On a reception robot's chest, a panel fills an opening in the front cover and frames the touch screen, leaning back 10 degrees. In the panel's plane the opening reaches 236.6 mm above and 344.2 mm below the screen's centre. It is 268 mm wide at the top and 288 mm at the bottom, with corners rounded to about 51 mm above and 125 mm below. The ABS cover around it is crowned across its width and falls back 5 mm at 134 mm from the middle. The picture measures 215 × 382 mm, on glass of 236 × 402 mm that lies 10 mm behind the panel's face. No fixing may show, visitors poke at it and cleaners wipe it with a damp cloth. The order is 600 a year.

The panel has to look like part of the cover, so its curve comes first. A fall of 5 mm at 134 mm means a radius of 134² / (2 × 5), about 1,800 mm, round one upright axis only. Such a shape needs no mould: 3 mm ABS is routed flat and bent hot over a form. A laser would melt and brown the edges that show, and ABS gives off hydrogen cyanide under it. Formed hot, it keeps its crown without pulling on whatever is bonded behind it.

ABS also bonds well to ABS supports, so the face has no screw holes.

At the face the outline leaves about 1.2 mm to the opening at the sides, 0.6 mm above and 1.8 mm below. The window is 220 × 386 mm with 3 mm corners: 2 mm or more clear of the picture, and 8 mm inside the glass on every side, which hides the glass's edge. Beside the window at least 20 mm of panel remains, and below it about 149 mm.

CAD program (FreeCAD, mm):

```python
"""Chest panel."""

import math
import FreeCAD as App
import Part
from FreeCAD import Vector

WALL = 3
PANEL_TOP, PANEL_BOTTOM, PANEL_WAIST = 918, 348, 480
PANEL_HALF_TOP, PANEL_HALF_WAIST, PANEL_CORNER = 133, 141, 50
FRONT_LEAN = 10
PANEL_CROWN = 1800
SCREEN_Z, SCREEN_OPENING = 686, (220, 386, 3)


def rounded(corners, grow=0):
    """The edges of a convex outline with round corners, from (x, y, radius); grow moves it outwards."""
    points = [Vector(x, y, 0) for x, y, _ in corners]
    arcs = []
    for i, (_, _, radius) in enumerate(corners):
        back = (points[i - 1] - points[i]).normalize()
        ahead = (points[(i + 1) % len(points)] - points[i]).normalize()
        half = back.getAngle(ahead) / 2
        inward = (back + ahead).normalize()
        centre = points[i] + inward * (radius / math.sin(half))
        reach = radius / math.tan(half)
        scale = (radius + grow) / radius
        start = centre + (points[i] + back * reach - centre) * scale
        end = centre + (points[i] + ahead * reach - centre) * scale
        arcs.append((start, centre - inward * (radius + grow), end))
    edges = []
    for i, (start, middle, end) in enumerate(arcs):
        edges.append(Part.Arc(start, middle, end).toShape())
        edges.append(Part.LineSegment(end, arcs[(i + 1) % len(arcs)][0]).toShape())
    return edges


def panel_outline(grow=0, height=lambda z: z):
    """The chest panel seen from the front: x across, y up. height gives y for a height over the floor."""
    top, bottom = height(PANEL_TOP), height(PANEL_BOTTOM)
    foot = PANEL_WAIST - PANEL_BOTTOM - 8
    return rounded([
        (PANEL_HALF_TOP, top, PANEL_CORNER),
        (-PANEL_HALF_TOP, top, PANEL_CORNER),
        (-PANEL_HALF_WAIST - 2, bottom, foot),
        (PANEL_HALF_WAIST + 2, bottom, foot),
    ], grow)


def section(edges, radius, z):
    """The outline at height z, spread along the radii of the drum."""
    spread = []
    for edge in edges:
        points = [Vector((radius + z) * p.x / math.sqrt(radius ** 2 - p.x ** 2), p.y, z)
                  for p in edge.discretize(25)]
        run = points[-1] - points[0]
        if isinstance(edge.Curve, (Part.Line, Part.LineSegment)) and min(abs(run.x), abs(run.y)) < 1e-6:
            spread.append(Part.LineSegment(points[0], points[-1]).toShape())
        else:
            curve = Part.BSplineCurve()
            curve.interpolate(points)
            spread.append(curve.toShape())
    return Part.Wire(spread)


def crowned(outline, opening, radius):
    """A sheet that is bent round y and touches z = 0 from below; its edges stand square to it."""
    base, axis = Vector(0, 400, -radius), Vector(0, -1, 0)
    drum = Part.makeCylinder(radius, 800, base, axis)
    sheet = drum.cut(Part.makeCylinder(radius - WALL, 800, base, axis))
    body, hole = [
        Part.makeLoft([section(edges, radius, -12), section(edges, radius, 1)], True, True)
        for edges in (outline, opening)
    ]
    return sheet.common(body).cut(hole)


def panel_blank():
    outline = panel_outline(-0.2, lambda z: (z - SCREEN_Z + 0.6) / math.cos(math.radians(FRONT_LEAN)))
    width, height, corner = SCREEN_OPENING
    opening = rounded([
        (width / 2, height / 2, corner),
        (-width / 2, height / 2, corner),
        (-width / 2, -height / 2, corner),
        (width / 2, -height / 2, corner),
    ])
    return outline, opening


panel = crowned(*panel_blank(), PANEL_CROWN)

result = panel
Part.show(result)
```
